This link closes each row of a prong dog collar and hands the pull over to a flat steel plate. In front it hooks into two eyes of 3.2 mm wire, each 3.6 mm wide inside and 14 mm apart, and swings 40 degrees either way. At the rear it holds a 2 mm plate by two 3.8 mm holes, 13.4 mm apart, their centres 5.7 mm from the plate's end. The plate swings 40 degrees outward and 80 degrees toward the neck, and must never come off in use, though it has to be put on somehow.

Two prongs stand at least 18 mm clear toward the neck, with tip edges of 0.5 mm radius or more. Load: 400 N over both sides. It works wet. Quantity: 80,000 a year.

The plate must be captive without a weld or a pin, so the wire itself closes behind it. Both legs curl through the plate's holes by 163 degrees and join in a round bight. The only way on is over the prongs, before the link is hooked into its row. The curl's 5.2 mm opening takes the 3.8 mm of steel between hole and plate end.

The wire is 3.2 mm hard-drawn 301, made on a CNC wire former. At 200 N a side each of the two hooks carries 100 N, and its root sees about 140 MPa. Annealed wire yields at about 205 MPa: it would hold the steady pull, but a jerk of twice that would start to bend the hooks open.

The legs run 13.4 mm apart to suit the plate. The hook planes splay by 4 degrees, which brings the hooks to 14 mm where they meet the eyes and spreads the tips 1.3 mm a side beyond them. The legs must be squeezed to enter, so the joint stays hooked. The prongs stand 22 mm clear, with tips rounded to 0.8 mm.

The part in CadQuery (millimetres):

```python
"""End link."""

from math import copysign, cos, radians, sin, tan
import cadquery as cq

WIRE = 3.2
TIP_ROUND = 0.8
HINGE_HALF = 7
HOOK_R = 4.2
HOOK_TURN = 161
SHANK, PRONG_R, PRONG_TURN, PRONG_TIP = 11.5, 12, 53, 4
END_PITCH, CURL_TURN, CURL_RUN, SPLAY = 31.5, 163, 0.5, 4
END_HALF = HINGE_HALF - HOOK_R * tan(radians(SPLAY))


def bend(radius, heading, angle):
    """Step from start to end of an arc that sets off at a heading."""
    r = copysign(radius, angle)
    a, b = radians(heading), radians(heading + angle)
    return r * (sin(b) - sin(a)), r * (cos(a) - cos(b))


def prong_line():
    """Hook and prong, on from the end of a leg."""
    tilt = radians(SPLAY)
    plane = cq.Plane(
        origin=(0, -HOOK_R, END_HALF), xDir=(1, 0, 0), normal=(0, -sin(tilt), cos(tilt))
    )
    heading = 180 - HOOK_TURN
    line = (
        cq.Workplane(plane)
        .threePointArc(bend(HOOK_R, 180, -HOOK_TURN / 2), bend(HOOK_R, 180, -HOOK_TURN))
        .polarLine(SHANK, heading)
        .tangentArcPoint(bend(PRONG_R, heading, PRONG_TURN))
        .polarLine(PRONG_TIP, heading + PRONG_TURN)
        .wire()
    )
    return line.val().Edges()


def end_link_line():
    """Bight, curl, leg and prong."""
    out = cq.Vector(cos(radians(CURL_TURN)), sin(radians(CURL_TURN)), 0)
    dx, dy = bend(HOOK_R, 0, CURL_TURN)
    curl = cq.Vector(END_PITCH + dx, dy - HOOK_R, END_HALF)
    end = curl + out * CURL_RUN
    back = (
        cq.Workplane("XY", origin=(0, 0, END_HALF))
        .moveTo(end.x, end.y)
        .lineTo(curl.x, curl.y)
        .threePointArc((END_PITCH + HOOK_R, 0), (END_PITCH, -HOOK_R))
        .lineTo(0, -HOOK_R)
        .wire()
    )
    start = end + (out - cq.Vector(0, 0, 1)) * END_HALF
    bight = cq.Edge.makeTangentArc(start, cq.Vector(0, 0, 1), end)
    return start, cq.Wire.assembleEdges([bight] + back.val().Edges() + prong_line())


start, line = end_link_line()

result = (
    cq.Workplane("XY", origin=(start.x, start.y, 0))
    .circle(WIRE / 2)
    .sweep(line)
    .mirror("XY", union=True)
    .faces("%PLANE")
    .edges()
    .fillet(TIP_ROUND)
)
```
